A scan slot runs along a vehicle's flank at heights 185 to 223, and the top of the drive wheel pokes up into it. Close the slot off round the wheel.

Measure from the vehicle's centre line, the wheel's axle and the floor. The tyre is 200 in diameter, from 225 to 275 out, with its axle at 100; a ring beside it reaches 280. The ring's screw heads reach 286, but no higher than 182 with the wheel raised. The wheel rises and falls by up to 6 mm. The slot's back wall, sheet from 253 to 255 out, stops 76 either side of the axle. The ledge under the slot has its top at 185, and carries your piece. A cover lies above at 223 and must draw off sideways freely.

A safety scanner sits 260 out and 650 ahead of the axle, with its beam at 192. Your shadow must stay inside the bumpers, 365 out, as far as the vehicle's rear end, 740 behind the axle. 50 a year.

How far out may the wall stand? A line from the scanner to the bumper's edge at the rear passes the arch's front corner at about 303. The ring needs more than 280. I put the outer face at 291: the inner face is then 9 mm clear of the ring and 14 mm clear of the tyre. The screw heads end 3 mm short of it, and even raised they stay 3 mm below its foot.

Along the vehicle, the raised tyre is about 61 either side of the axle at the ledge's height. The arch is 150 long outside and 146 inside, so 12 mm remain at each end. Its legs run back to 253, level with the inner side of the slot's back wall, with 1 mm between them.

It stands from 185 to 221, which leaves 2 mm under the cover.

The piece is a plain U of 2 mm DC01, laser-cut with two folds. It needs no holes, since it is welded to the ledge and coated together with it.

The part in CadQuery (millimetres):

```python
"""Wheel arch. Shuts the scan slot round the top of a tyre and the ring beside it; the shadow that it casts stays inside the bumpers.
x = 0 is its outer face, 291 from the vehicle's centre line, with +x outward; y = 0 is at the axle, and z = 0 on the ledge, 185 above the floor."""

import cadquery as cq

WIDTH = 650
HX = WIDTH / 2
SKIN = 2  # sheet of all covers, and their inside bend radius
SLOT_Z = 185
SHELL_Z = 223
SLOT_DEPTH = 70
ARCH_X, ARCH_Y = 291, 75  # the slot's back wall steps out round each tyre
LINER_TOP = SHELL_Z - 2  # the cover above draws off over it


back = HX - SLOT_DEPTH - SKIN - ARCH_X
height = LINER_TOP - SLOT_Z

inside = (
    cq.Workplane("XY", origin=(back, 0, 0))
    .box(-back - SKIN, 2 * (ARCH_Y - SKIN), height, centered=(False, True, False))
    .edges("|Z and >X")
    .fillet(SKIN)
)
arch = (
    cq.Workplane("XY", origin=(back, 0, 0))
    .box(-back, 2 * ARCH_Y, height, centered=(False, True, False))
    .edges("|Z and >X")
    .fillet(2 * SKIN)
    .cut(inside)
)

result = arch
```
